We need a short arm that carries suspension load from a chassis rail out to the sill of a four-seat electric pod. The rail is 50 mm wide and 100 mm high, the sill is 140 mm high, their undersides are level and the gap between them is 422 mm. A flat tie, 60 mm wide, comes across from the opposite arm 140 mm above the underside and laps 60 mm over this one. Above the rail, a separate steel plate of 60 × 40 × 4 mm is welded on; it closes the arm's end and ties it to the rail's top. In a bump the rail pushes up with 11 kN. An undertray is held from below by one 4.8 mm tapping screw, 165 mm from the rail. The place is open to road spray. Quantity is 200 a year.

With the sill as support, 11 kN over 422 mm makes 4.6 kN m at the rail. I take a steel box of 60 × 140 × 2 mm, whose modulus of 28.3 cm³ brings the stress to 164 MPa. S235 yields at 235 MPa, so there is a margin of 1.4.

The height follows from the sill and the tie: at 140 mm the tie lies flat on top and can carry the moment's pull across to the other arm. The width equals the tie's, so both edges can be welded.

The part is a square-sawn length with one 3.8 mm pilot hole in its lower wall for the undertray's screw. That hole sits away from the rail, where the moment is highest. Welding and powder coating follow with the frame.

The model, in CadQuery:

```python
"""Outrigger. z runs from the rail at -211 to the sill at 211; y is up, with the underside at -70."""

import cadquery as cq

BOTH = (1, -1)
TAPPER_PILOT = 3.8
HALF_W = 645
SKIN = 4
BEAD = (12, 4)
FRAME_INSET = SKIN + BEAD[1]
FRAME_X = HALF_W - FRAME_INSET
SILL = (80, 140, 2)
BEAM = (60, 140, 2)
RAIL = (50, 100, 3)
SILL_HALF, SILL_X, SILL_INNER = 980, FRAME_X - SILL[0] / 2, FRAME_X - SILL[0]
OUTRIGGER_Y = SILL_HALF - BEAM[0] / 2
RAIL_X = 110
RAIL_OUTER = RAIL_X + RAIL[0] / 2
UNDERTRAY_SCREWS = [(s * x, y) for x, y in ((SILL_X, 530), (SILL_X, 800), (300, OUTRIGGER_Y)) for s in BOTH]


def length_of(size, length):
    """A sawn length along z, about its middle."""
    w, h, wall = size
    bore = cq.Workplane("XY").box(w - 2 * wall, h - 2 * wall, length).edges("|Z").fillet(0.5 * wall)
    return cq.Workplane("XY").box(w, h, length).edges("|Z").fillet(1.5 * wall).cut(bore)


OUTRIGGER_L = SILL_INNER - RAIL_OUTER

pilot = (
    cq.Workplane("ZX", origin=(0, -BEAM[1] / 2, UNDERTRAY_SCREWS[4][0] - RAIL_OUTER - OUTRIGGER_L / 2))
    .circle(TAPPER_PILOT / 2)
    .extrude(BEAM[2])
)

result = length_of(BEAM, OUTRIGGER_L).cut(pilot)
```
